The fingers of a toy robot hand close onto a thumb that doesn't move. Design that thumb. Distances count from the mouth of its socket in the palm, at the centre of the oval.

- Socket: oval, 31.2 mm high and 21.7 mm wide at the mouth, 6 mm deep, narrowing by 0.6° a side. Its floor, 1.5 mm thick, has a 2.8 mm hole for a 2.5 × 10 mm screw for plastics, 9.5 mm below the centre, reached from inside the palm.
- Two fingertips come down on the thumb's upper side about 32 mm out and 14 mm above the centre.
- A knock may press down with 50 N, 36.5 mm out.
- It is seen from all sides and should look like dark metal.
- Indoor play, with drops.
- Needed: 100,000 a year.

Fingertips land 32 mm out, so the horn reaches 45 mm and leaves room for a thing held between them. Its top stays nearly level to meet them, while its underside sweeps up from the root.

At the mouth, the knock bends it with 50 × 36.5 = 1,825 N mm. The hollow oval there has a section modulus of about 950 mm³, so it sees 2 MPa. The most comes about 15 mm out, where the oval is smaller: 50 × 21.5 = 1,075 N mm on about 440 mm³ make 2.4 MPa. ABS is ample, and the part can be a shell with walls of about 1.6 to 3 mm, down to 1 mm in the dished mouths of the cross hole. A solid horn would sink and cool slowly. Just past the pilot's end, the screw's boss and the underside do merge into a lump some 5 mm thick: look for a sink mark there on the first mouldings.

The mould parts down the thumb's middle, and a slide from the root cores it. Pins in the two halves form a 4 mm cross hole near the tip. Two raised rings and a groove decorate the horn, and paint gives the metal look.

The 6 mm oval root stands in the socket with 0.1 mm of play a side, and can't turn. The knock tips it about the lower edge of its end, and one screw, 5.6 mm above that edge, holds it with about 1,825 / 5.6 = 325 N. Of the screw's 10 mm, 8.5 mm enter the 12 mm deep pilot. Without the point, 6.5 mm of thread load the ABS with about 6 MPa in shear, and it bears over 20 MPa. The socket's 1.5 mm floor takes the same pull under the screw's head, and is the place to watch when the knock is tried.

The model, in build123d:

```python
"""Thumb. Z points out of the palm and Y up; the centre of the socket's mouth lies at X 13.5, Y 41.5, Z 21."""

import functools
import math
from build123d import *

RIB = 1.1
RIB_DRAFT = 0.6
RIB_REACH = 18.5
SEAT = 0.1
BOSS_D = 5.4
PILOT_D = 2
LEAD_IN = 0.3
THUMB_X = 13.5
HORN = [(21, 26, 57, 21.5), (29, 30, 55.5, 19.5), (36, 33, 55, 18.5), (44, 36, 55.5, 17.5), (51, 38, 56, 17), (57.5, 39, 56, 17)]
THUMB_TIP, THUMB_HOLE_D, THUMB_DIMPLE = 66, 4, 0.8
THUMB_RING_W, THUMB_RING_PROUD = 1.2, 0.3  # one just behind the cross hole, one halfway along the horn
NOSE_SEAM_AT, NOSE_SEAM_D, NOSE_SEAM_W = 63, 11.2, 0.8  # a groove that sets off the cap of the nose
HORN_CORE = [(14.5, 27.6, 55.4, 18.4), (22, 28.4, 55, 18), (29, 31.8, 53.9, 16.3), (36, 34.8, 53.4, 15.2), (44, 37.8, 53.2, 14.3),
             (51, 39.7, 53, 13.8), (57.5, 40.7, 52.8, 13.4), (61.5, 42.2, 52.2, 10.8), (64, 45.2, 50, 4.6)]
THUMB_SUNK, THUMB_SCREW_Y, THUMB_PILOT_L = 6, 32, 12
THUMB_SEAT = HORN[0][0] - THUMB_SUNK


def tan(degrees):
    return math.tan(math.radians(degrees))


def polar(radius, degrees):
    return radius * math.cos(math.radians(degrees)), radius * math.sin(math.radians(degrees))


def oblong(x0, x1, y0, y1, z=0.0, radius=0.0):
    with BuildSketch(Plane.XY.offset(z)) as sketch:
        with Locations(((x0 + x1) / 2, (y0 + y1) / 2)):
            Rectangle(abs(x1 - x0), abs(y1 - y0))
        if radius:
            fillet(sketch.vertices(), radius)
    return sketch.sketch


def discs(diameter, places, z=0.0):
    with BuildSketch(Plane.XY.offset(z)) as sketch:
        with Locations(*places):
            Circle(diameter / 2)
    return sketch.sketch


def oval(z, y0, y1, width, inset=0.0):
    with BuildSketch(Plane.XY.offset(z)) as sketch:
        with Locations((THUMB_X, (y0 + y1) / 2)):
            Ellipse((y1 - y0) / 2 - inset, width / 2 - inset, rotation=90)
    return sketch.sketch


def rib(x0, x1, y0, y1, tip=0.0):
    """A rib that thickens as Z grows: here, from the root's open end into the horn."""
    with BuildPart() as part:
        extrude(oblong(x0, x1, y0, y1, tip), RIB_REACH - tip, taper=-RIB_DRAFT)
    return part.part


def pilot_hole(x, y, z0, z1):
    with BuildPart() as hole:
        extrude(discs(PILOT_D + SEAT / 2, [(x, y)], z0), z1 - z0, taper=RIB_DRAFT)
        extrude(discs(PILOT_D + 2 * LEAD_IN, [(x, y)], z0), LEAD_IN, taper=45)
    return hole.part


@functools.cache
def thumb_skin():
    z, y0, y1, _ = HORN[-1]
    middle, radius = (y0 + y1) / 2, (y1 - y0) / 2
    nose = [polar(radius, angle) for angle in (22, 42, 60, 74, 83)]
    with BuildPart() as skin:
        loft([oval(*row) for row in HORN] + [oval(z + up * (THUMB_TIP - z) / radius, middle - r, middle + r, 2 * r) for r, up in nose])
        loft([oval(THUMB_SEAT, *HORN[0][1:], THUMB_SUNK * tan(RIB_DRAFT)), oval(*HORN[0])])
        chamfer(skin.edges().group_by(Axis.Z)[0], LEAD_IN)
        for row in HORN[-3:-1]:
            extrude(oval(*row, -THUMB_RING_PROUD), THUMB_RING_W)
        with BuildSketch(Plane.XY.offset(NOSE_SEAM_AT)):
            with Locations((THUMB_X, middle)):
                Circle(radius)
                Circle(NOSE_SEAM_D / 2, mode=Mode.SUBTRACT)
        extrude(amount=NOSE_SEAM_W, mode=Mode.SUBTRACT)
    return skin.part


@functools.cache
def thumb_room():
    with BuildPart() as room:
        loft([oval(*row) for row in HORN_CORE], ruled=True)
        extrude(discs(BOSS_D, [(THUMB_X, THUMB_SCREW_Y)], THUMB_SEAT), HORN[3][0] - THUMB_SEAT, taper=-RIB_DRAFT, mode=Mode.SUBTRACT)
        add(rib(THUMB_X - RIB, THUMB_X + RIB, HORN[0][1], THUMB_SCREW_Y).moved(Pos(0, 0, THUMB_SEAT)), mode=Mode.SUBTRACT)
        add(pilot_hole(THUMB_X, THUMB_SCREW_Y, THUMB_SEAT, THUMB_SEAT + THUMB_PILOT_L))
    return room.part


z, y0, y1, width = HORN[-1]
with BuildPart() as thumb:
    add(thumb_skin())
    add(thumb_room(), mode=Mode.SUBTRACT)
    with Locations((THUMB_X, (y0 + y1) / 2, z)):
        Cylinder(THUMB_HOLE_D / 2, 2 * width, rotation=(0, 90, 0), mode=Mode.SUBTRACT)
    for way in (-1, 1):
        with BuildSketch(Plane((THUMB_X + way * (width / 2 - THUMB_DIMPLE), (y0 + y1) / 2, z), z_dir=(way, 0, 0))):
            Circle(THUMB_HOLE_D / 2 + SEAT)
        extrude(amount=2 * THUMB_DIMPLE, taper=-70, mode=Mode.SUBTRACT)

result = thumb.part
```
